The rounded rear of a classroom robot's body, 1,000 a year, silver like the shell before it. Coordinates: X forward, Z from the floor.

- Back shell: flat 3 mm bulkhead with its rear face at x −88. 2.9 mm screws come through it from the front at (y, z) ±134, 195 and ±71, 298. Outsides must be flush; the half width there is 167 at z 120, 131 at z 230 and 96 at z 290.
- Below: a deck with its top at z 48, and a bulging fender on each side. Leave a little room for shrinkage.
- Tail cover: fixed from inside by 2.9 mm screws at y 0, z 92 and 135. Its 5.6 mm posts end at x −246.
- Charging socket: its nut, 16 mm over corners, sits inside the tail cover at y 0, z 64, from x −263 to −266. Its body, up to 12 mm wide, runs on forward to x −250.
- Stop button: an oval cap 40 × 30 moves along X at z 351.

Children lean on it with up to 90 N.

A large double-curved shell with screw posts inside, 1,000 a year, suits injection moulding. I use ABS with a 3 mm wall, painted silver.

The shell is open in front and below, so it draws straight backward. The gate sits on a small pad at z 81, where the tail cover hides it.

Four posts end flush at x −88 and take the bulkhead's screws. Each is tied to the wall by a thin rib and cored down toward the skin, so no sink shows outside.

For the tail cover there are two recesses, 6.6 mm wide, round its 5.6 mm posts. Each has a 3 mm floor at x −246 for the screw head to pull on.

A 20.6 mm hole clears the charging socket's body, and an oval of about 42 × 32 mm clears the stop button. If the skin kept its curve up to x −88, the strip above that oval would run in 6 mm from 3 mm thick to a sharp edge at z 373, and would fill badly and chip. So a last cut takes that edge off and leaves a blunt land 0.5 mm thick. It follows the rim from the top to 63 mm on either side, where the skin meets the seam at about 45 degrees; below, the edge is blunter still. This sets the rim back by 1 mm at the top, to z 372, and by less down the sides: a fine groove shows at the seam, and the outsides beside it stay flush. The lower edges stand 0.8 mm off deck and fenders. Stiffness under 90 N is to be tested.

The model, in FreeCAD:

```python
"""Rump."""

import math
import FreeCAD as App
import Part
from FreeCAD import Vector

SIDES = (1, -1)  # left, right
RING_Z = 598
WALL = 3
RIB = 1.1
DRAFT = 0.75  # degrees, on ribs, bosses and pins
LAP = 3
PLAY = 0.3
RING_GAP, BASE_GAP = 1.5, 0.8  # over and under the body shells: room for their shrinkage and for warmth
BOSS_D = 5.6
PILOT_D = 2.3
PILOT_DEPTH = 23
CLEAR_D = 3.4
SKIRT_Z = 48
FENDER = [(0, -257, 174, 83, 221, 90), (19, -253, 173, 84, 220, 90), (36, -247, 172, 85, 219, 90), (50, -234, 171, 85.5, 218, 88),
          (66, -211, 170, 86.5, 217.5, 85), (90, -169, 167, 88, 216.5, 77), (130, -110, 151, 94, 214, 64), (165, -58, 116, 109, 207, 45),
          (182, -33, 86, 125, 197, 28), (191, -18, 54, 141, 184, 12), (195, -9, 15, 156, 172, 2)]
FENDER_FULLNESS = (2.7, 3.4)  # of the nose and of the tail: 2 is an ellipse
FENDER_SWEEP = (90, 2100)  # behind this x the fender curves inward by the square of the distance over this length
BODY = [(SKIRT_Z + BASE_GAP, 127, 250, 172, 2, 2.2), (80, 128, 259, 176, 2, 2.15), (120, 127, 257, 177, 1.95, 2.1), (170, 125, 236, 171, 1.9, 1.95),
        (230, 124, 191, 153, 1.9, 1.85), (290, 122, 142, 129, 1.9, 1.85), (350, 116, 101, 104, 1.9, 1.85), (410, 106, 72, 86, 1.9, 1.9),
        (470, 93, 60, 75, 1.9, 1.95), (535, 78, 59, 67, 1.95, 2), (RING_Z - RING_GAP, 63, 62, 62.5, 2, 2)]
RUMP_X = -88  # the seam between back shell and rump
RUMP_LAND = 0.5, 63  # the blunt edge at the top of that seam: its thickness along X, and its reach to each side
RUMP_SCREWS = [(134, 195), (71, 298)]
TAIL_SCREWS, TAIL_SEAT_X = [(0, 92), (0, 135)], -246
CHARGE_Z, CHARGE_X, RUMP_GATE = 64, -268, Vector(-259.4, 0, 81)
STOP_Z = 351
STOP_SIZE = (20, 15)
X = Vector(1, 0, 0)
Y = Vector(0, 1, 0)
Z = Vector(0, 0, 1)
SLOPE = math.tan(math.radians(DRAFT))
FAR = 1200


def both(points):
    """Each point (y, z) and its twin on the other side."""
    return [(side * y, z) for y, z in points for side in SIDES]


def rod(d, start, way, length, draft=0):
    """A cylinder from start along way; with draft it widens on its way, or narrows."""
    if draft:
        return Part.makeCone(d / 2, d / 2 + draft * SLOPE * length, length, start, way)
    return Part.makeCylinder(d / 2, length, start, way)


def fin(start, way, toward, x, y, length):
    """A drafted rib that rises from start along way, from the rectangle x, y; x runs toward."""
    across = way.cross(toward)
    rings = []
    for h, g in ((0, 0), (length, 0.7 * SLOPE * length)):
        corners = [(x[0] - g, y[0] - g), (x[1] + g, y[0] - g), (x[1] + g, y[1] + g), (x[0] - g, y[1] + g)]
        rings.append(Part.makePolygon([start + toward * u + across * v + way * h for u, v in corners + corners[:1]]))
    return Part.makeLoft(rings, True, True)


def even(rows, count):
    """Rows at even steps, on curves that pass through the given ones and never overshoot them."""
    steps = [math.hypot(b[0] - a[0], max(abs(v - u) for u, v in zip(a[1:], b[1:]))) for a, b in zip(rows, rows[1:])]
    rates = [[(v - u) / h for u, v in zip(a, b)] for a, b, h in zip(rows, rows[1:], steps)]
    slopes = [rates[0], *([2 * p * q / (p + q) if p * q > 0 else 0 for p, q in zip(a, b)] for a, b in zip(rates, rates[1:])), rates[-1]]
    out = []
    for i in range(count):
        s, k = i * sum(steps) / (count - 1), 0
        while k < len(steps) - 1 and s > steps[k]:
            s, k = s - steps[k], k + 1
        t, h = s / steps[k], steps[k]
        out.append([(1 + 2 * t) * (1 - t) ** 2 * a + t * (1 - t) ** 2 * h * p + t * t * (3 - 2 * t) * b + t * t * (t - 1) * h * q
                    for a, b, p, q in zip(rows[k], rows[k + 1], slopes[k], slopes[k + 1])])
    return out


def arch(first, last, rise, fullness, count):
    """Points (u, v) on half an oval from (first, 0) over (0, rise) to (last, 0), closer together where it turns more."""
    fine = []
    for k in range(241):
        c, s = math.cos(math.pi * k / 240), abs(math.sin(math.pi * k / 240))
        n = fullness[c < 0]
        size = (abs(c) ** n + s ** n) ** (1 / n)
        fine.append(complex(abs(c) / size * (first if c > 0 else last), s / size * rise))
    moves = [b - a for a, b in zip(fine, fine[1:])]
    length = sum(map(abs, moves))
    turns = [abs(math.atan2((b / a).imag, (b / a).real)) for a, b in zip(moves, moves[1:])]
    run = [0]
    for move, turn in zip(moves, turns + turns[-1:]):
        run.append(run[-1] + abs(move) / length + 0.1 * turn)
    out, i = [], 0
    for k in range(count + 1):
        s = run[-1] * k / count
        while i < len(moves) - 1 and run[i + 1] <= s:
            i += 1
        p = fine[i] + moves[i] * (s - run[i]) / (run[i + 1] - run[i])
        out.append((p.real, p.imag))
    return out


def oval(first, last, rises, fullness, count):
    """A closed oval: two arches, the second on the other side."""
    return arch(first, last, rises[0], fullness, count)[:-1] + arch(first, last, rises[1], fullness, count)[:0:-1]


def spline(points, first, last):
    """A smooth cubic edge through the points at parameters 0, 1, 2..., with these derivatives at its ends."""
    end = len(points) - 1
    rates, factors = [first], [0]
    for k in range(1, end):
        factor = 1 / (4 - factors[-1])
        rates.append(((points[k + 1] - points[k - 1]) * 3 - rates[-1]) * factor)
        factors.append(factor)
    rates.append(last)
    for k in range(end - 1, 0, -1):
        rates[k] = rates[k] - rates[k + 1] * factors[k]
    poles = [points[0], points[0] + first / 3]
    poles += [points[k] * 2 - points[k + 1] + (rates[k] * 2 + rates[k + 1]) / 3 for k in range(1, end)]
    poles += [points[-1] - last / 3, points[-1]]
    curve = Part.BSplineCurve()
    curve.buildFromPolesMultsKnots(poles, [4] + [1] * (end - 1) + [4], [float(k) for k in range(end + 1)], False, 3)
    return curve.toShape()


def outline(points, closed=True):
    """A smooth wire round the points; an open run is shut by a straight line."""
    if not closed:
        curve = Part.BSplineCurve()
        curve.interpolate(Points=points, Parameters=[float(k) for k in range(len(points))])
        return Part.Wire([curve.toShape(), Part.makeLine(points[-1], points[0])])
    half = len(points) // 2
    start, middle = [((points[k + 1] - points[k - 1]) * 8 - (points[k + 2] - points[k - 2])) / 12 for k in (0, half)]
    return Part.Wire([spline(points[:half + 1], start, middle), spline(points[half:] + points[:1], middle, start)])


def skin(rings, closed=True):
    return Part.makeLoft([outline(ring, closed) for ring in rings], True, False, False, 8)


def grown(rings, by, ends, closed=True):
    """The rings moved square to their surface, outward by that much; the first and last lie flat, ends beyond where they were."""
    middles = [sum(ring, Vector()) / len(ring) for ring in rings]
    count, out = len(rings[0]), []
    for i, ring in enumerate(rings):
        before, after = rings[max(i - 1, 0)], rings[min(i + 1, len(rings) - 1)]
        near = [((k - 1) % count, (k + 1) % count) if closed else (max(k - 1, 0), min(k + 1, count - 1)) for k in range(count)]
        out.append([(ring[b] - ring[a]).cross(after[k] - before[k]).normalize() for k, (a, b) in enumerate(near)])
    centre = len(rings) // 2
    sign = math.copysign(1, sum(n.dot(p - middles[centre]) for p, n in zip(rings[centre], out[centre])))
    out = [[p + n * (sign * by) for p, n in zip(ring, normals)] for ring, normals in zip(rings, out)]
    for i, beyond in zip((0, -1), ends):
        axis = (rings[i][0] - middles[i]).cross(rings[i][count // 3] - middles[i]).normalize()
        axis = axis * math.copysign(1, axis.dot(middles[i] - middles[centre]))
        out[i] = [p + axis * (beyond - axis.dot(p - middles[i])) for p in out[i]]
    return out


def web(start, way, length, toward, reach):
    """A rib that stands a little behind a boss's face."""
    return fin(start + way * 0.5, way, toward, (0, reach), (-RIB / 2, RIB / 2), length - 1)


def tied(d, start, way, length, toward, reach=16):
    """A screw boss and the rib that ties it to the wall."""
    return [rod(d, start, way, length, 0.7), web(start, way, length, toward, reach)]


def pilot(start, way, depth=PILOT_DEPTH):
    return rod(PILOT_D, start - way * 0.5, way, depth + 0.5, -0.7)


def first_hit(solid, start, way):
    """Where a line from start along way enters the solid."""
    inside = solid.common(Part.makeLine(start, start + way * (2 * FAR)))
    return min((vertex.Point for vertex in inside.Vertexes), key=lambda p: (p - start).Length)


def cored(room, start, way):
    """A pilot hole that hollows its boss down to the wall, so that no sink shows outside."""
    wall = first_hit(room, start + way * FAR, -way)
    return pilot(start, way, min((wall - start).Length - 0.5, PILOT_DEPTH))


def body_rings():
    """Half sections of the body behind x 0; each begins a little past x 0, on the other side, which gives its draft."""
    past = LAP + 1
    return [[Vector(past - x, y, row[0]) for y, x in arch(row[3], -row[3], row[2] + past, (row[5], row[5]), 16)]
            for row in even(BODY, 24)]


def body_room():
    rings = grown(body_rings(), -WALL, (1, 1), False)
    return skin([[Vector(LAP + 1.5, p.y, p.z) if k in (0, len(ring) - 1) else p for k, p in enumerate(ring)] for ring in rings], False)


def fender_rings(side):
    rings = []
    for z, tail, nose, inner, outer, widest in even(FENDER, 28):
        half = (outer - inner) / 2
        plan = [(widest + u, inner + half + v) for u, v in oval(nose - widest, tail - widest, (half, -half), FENDER_FULLNESS, 18)]
        rings.append([Vector(x, side * (y - max(FENDER_SWEEP[0] - x, 0) ** 2 / FENDER_SWEEP[1]), z) for x, y in plan])
    return rings


def fender(side, by):
    return skin(grown(fender_rings(side), by, (abs(by) / 3, by)))


def stop_well(x, length, by=0, draft=1):
    """An oval along X round the stop button's cap, widening toward the rear, or narrowing."""
    rims = []
    for back, grow in ((0, 0), (length, draft * SLOPE * length)):
        centre = Vector(x - back, 0, STOP_Z)
        rim = Part.Ellipse(centre + Y * (STOP_SIZE[0] + by + grow), centre + Z * (STOP_SIZE[1] + by + grow), centre)
        rims.append(Part.Wire([rim.toShape()]))
    return Part.makeLoft(rims, True, True)


def rump_form(body):
    form = body.fuse(rod(6, RUMP_GATE, X, 3, 2))  # the gate's pad under the tail cover
    return form.cut([rod(CLEAR_D, Vector(TAIL_SEAT_X + WALL + 0.5, y, z), -X, 30) for y, z in TAIL_SCREWS]
                    + [rod(BOSS_D + 1, Vector(TAIL_SEAT_X, y, z), -X, 25, 1) for y, z in TAIL_SCREWS])


def rump_hollow():
    room = body_room()
    hollow = room.cut([solid for y, z in both(RUMP_SCREWS)
                       for solid in tied(BOSS_D, Vector(RUMP_X + 2, y, z), -X, 45, Y * math.copysign(1, y))]
                      + [rod(BOSS_D + 5, Vector(TAIL_SEAT_X + WALL, y, z), -X, 25, 1) for y, z in TAIL_SCREWS])
    hollow = hollow.fuse([cored(room, Vector(RUMP_X, y, z), -X) for y, z in both(RUMP_SCREWS)])
    hollow = hollow.fuse([stop_well(RUMP_X + 2, 40, 3 * PLAY, -1),
                          rod(20.6, Vector(CHARGE_X + 25, 0, CHARGE_Z), -X, 25, -1)])  # the second clears the charging socket
    return hollow.fuse([fender(side, BASE_GAP) for side in SIDES])


RUMP_BEYOND = Part.makeBox(FAR - RUMP_X, 2 * FAR, 2 * FAR, Vector(RUMP_X, -FAR, -FAR))


def rump_trim(body):
    """What is cut off the sharp top of the finished shell's rim, so that it ends in a land; it runs out at each end."""
    thick, reach = RUMP_LAND
    rim = [Vector(RUMP_X - 2, y, first_hit(body, Vector(RUMP_X - thick, y, FAR), -Z).z) for y in range(-reach, reach + 1, 6)]
    around = [rim[-1] + Vector(0, 60, -30), rim[-1] + Vector(0, 60, 90), rim[0] + Vector(0, -60, 90), rim[0] + Vector(0, -60, -30)]
    curve = Part.BSplineCurve()
    curve.interpolate(rim)
    border = Part.Wire([curve.toShape()] + Part.makePolygon([rim[-1]] + around + [rim[0]]).Edges)
    return Part.Face(border).extrude(X * 4)


def make_rump():
    body = skin(body_rings(), False)
    return rump_form(body).cut(RUMP_BEYOND).cut(rump_hollow()).cut(rump_trim(body))


result = make_rump()
Part.show(result)
```
